Last gear but one in a helicopter servo: it takes 98 mN m at stall from the gear before and gives 304 mN m to the output. It turns freely on a fixed, greased 2 mm pin.

Measure heights from its seat, the end of a brass pinion 4.05 mm across.

- Input: 9 PBT teeth, module 0.45, 25 degrees, shift +0.2, 9.0 mm away, from 5.1 to 8.8. Ratio 9:31.
- Output: 28 PBT teeth, module 0.55, 22.5 degrees, shift -0.15, 11.0 mm away, from 0.2 to 5.1. Ratio 12:28. Above that wheel its hub comes within 7.5 mm of our axis.
- A wheel below comes within 1.42 mm of our axis and can rise to 0.1.
- The cover's stop face is at 9.0.

The output wheel is already thinned for backlash, the input pinion isn't. The load reverses constantly, at up to 50 °C in outdoor air. Plan for 30,000 a year.

The 12 small teeth take up to 0.304 / 0.0033 = 92 N at stall, before friction takes its share. I choose PA6 with 30% glass, strong and tough, and unlike the PBT on both sides, so the teeth wear each other less. It swells with damp, so the 31-tooth wheel is thinned by 0.06 mm and the bore is 2.06 mm on the 2 mm pin.

The pinion is at the bottom, opposite the output wheel, and the large wheel runs above that, 3.4 mm wide. Over its tips it is 14.7 mm, which passes the output's hub by about 0.2 mm.

The gear can't sit on its full face, because the wheel below reaches almost to the pin. A collar of 1.3 mm radius and 0.2 mm height fits inside those tips and lifts the pinion clear. A groove 1.7 mm deep in the wheel's underside thins the thick middle, so it shrinks more evenly. The gear ends at 8.8, which leaves 0.2 mm of end play.

The part in build123d (millimetres):

```python
"""Third gear."""

from math import acos, cos, pi, radians, sin, tan
from build123d import *

ROOT_R = 0.35  # fillet of inside corners
STAGES = ((9, 48, 0.3, 0.42, 20, 0.07), (11, 49, 0.3, 0.25, 25, 0.05), (9, 31, 0.45, 0.2, 25, 0.06), (12, 28, 0.55, 0.15, 22.5, 0.055))
ROOT_RISE = 0.4  # height in modules at which the round root runs into the flank
GEAR1_Z, GEAR_GAP, END_PLAY = 23.8, 0.3, 0.2
FACES = (1.2, 1.7, 3.4, 4.9)  # face widths of the four wheels
GEAR2_Z = GEAR1_Z + FACES[0] + GEAR_GAP
OUTPUT_Z = GEAR2_Z + FACES[1] + GEAR_GAP
GEAR3_Z = OUTPUT_Z - END_PLAY
WHEEL3_Z = OUTPUT_Z + FACES[3] + GEAR_GAP
TRAIN_TOP_Z = WHEEL3_Z + FACES[2]
GEAR3_GROOVE = (4.1, 5.2, 1.7)  # inner radius, outer radius, depth
MIDDLE_PIN = (2, 16)
PIN_LEAD = 0.15
GEAR3_RUN = 0.06
THRUST_R = 1.3
UP = (Align.CENTER, Align.CENTER, Align.MIN)


def polar(radius, angle):
    return radius * cos(angle), radius * sin(angle)


def tip_radius(stage, wheel):
    pinion_teeth, wheel_teeth, module, shift, *_ = STAGES[stage]
    return module * (wheel_teeth / 2 + 1 - shift if wheel else pinion_teeth / 2 + 1 + shift)


def teeth(stage, wheel, z=0):
    """Involute teeth with round roots. A pinion has a tooth on +x; a wheel has a gap on -x and carries the backlash."""
    pinion_teeth, wheel_teeth, module, shift, pressure_angle, backlash = STAGES[stage]
    count, shift = (wheel_teeth, -shift) if wheel else (pinion_teeth, shift)
    alpha, pitch_r, step = radians(pressure_angle), module * count / 2, 2 * pi / count
    base_r, tip_r, root_r = pitch_r * cos(alpha), tip_radius(stage, wheel), pitch_r - module * (1.25 - shift)
    foot_r = max(base_r, root_r + ROOT_RISE * module)
    thickness = module * (pi / 2 + 2 * shift * tan(alpha)) - (backlash if wheel else 0)
    flank = []
    for share in (0, 0.2, 0.55, 1):
        radius = foot_r + share * (tip_r - foot_r)
        roll = acos(min(base_r / radius, 1))
        flank.append((radius, thickness / (2 * pitch_r) + tan(alpha) - alpha - tan(roll) + roll))
    first = pi + step / 2 if wheel else 0
    with BuildSketch(Plane.XY.offset(z)) as outline:
        with BuildLine():
            for middle in (first + k * step for k in range(count)):
                rising = [polar(radius, middle - half) for radius, half in flank]
                falling = [polar(radius, middle + half) for radius, half in reversed(flank)]
                Spline(*rising)
                Line(rising[-1], falling[0])
                Spline(*falling)
                ThreePointArc(falling[-1], polar(root_r, middle + step / 2), polar(foot_r, middle + step - flank[0][1]))
        make_face()
    return outline.sketch


def turned(x, *points, rounded=None):
    """A half section (radius, height) about the upright axis at x; its corners at the height `rounded` are filleted."""
    with BuildSketch(Plane.XZ) as outline:
        Polygon(*[(x + radius, z) for radius, z in points], align=None)
        if rounded is not None:
            fillet(outline.vertices().filter_by(lambda v: abs(v.Y - rounded) < 0.01 and v.X > x + 0.01), ROOT_R)
    return outline.sketch


def pin_bore(pin, play, bottom, top):
    radius = (pin[0] + play) / 2
    return turned(0, (0, bottom), (radius + PIN_LEAD, bottom), (radius, bottom + PIN_LEAD), (radius, top), (0, top))


wheel, top = WHEEL3_Z - GEAR3_Z, TRAIN_TOP_Z - GEAR3_Z
inner, outer, depth = GEAR3_GROOVE
with BuildPart() as gear:
    Cylinder(THRUST_R, END_PLAY, align=UP)  # thrust collar, inside the tips of gear 2's wheel
    extrude(teeth(3, False, END_PLAY), wheel - END_PLAY)
    extrude(teeth(2, True, wheel), FACES[2])
    revolve(turned(0, (inner, wheel), (outer, wheel), (outer - END_PLAY / 2, wheel + depth), (inner + END_PLAY / 2, wheel + depth), rounded=wheel + depth), Axis.Z, mode=Mode.SUBTRACT)
    revolve(pin_bore(MIDDLE_PIN, GEAR3_RUN, 0, top), Axis.Z, mode=Mode.SUBTRACT)

result = gear.part
```
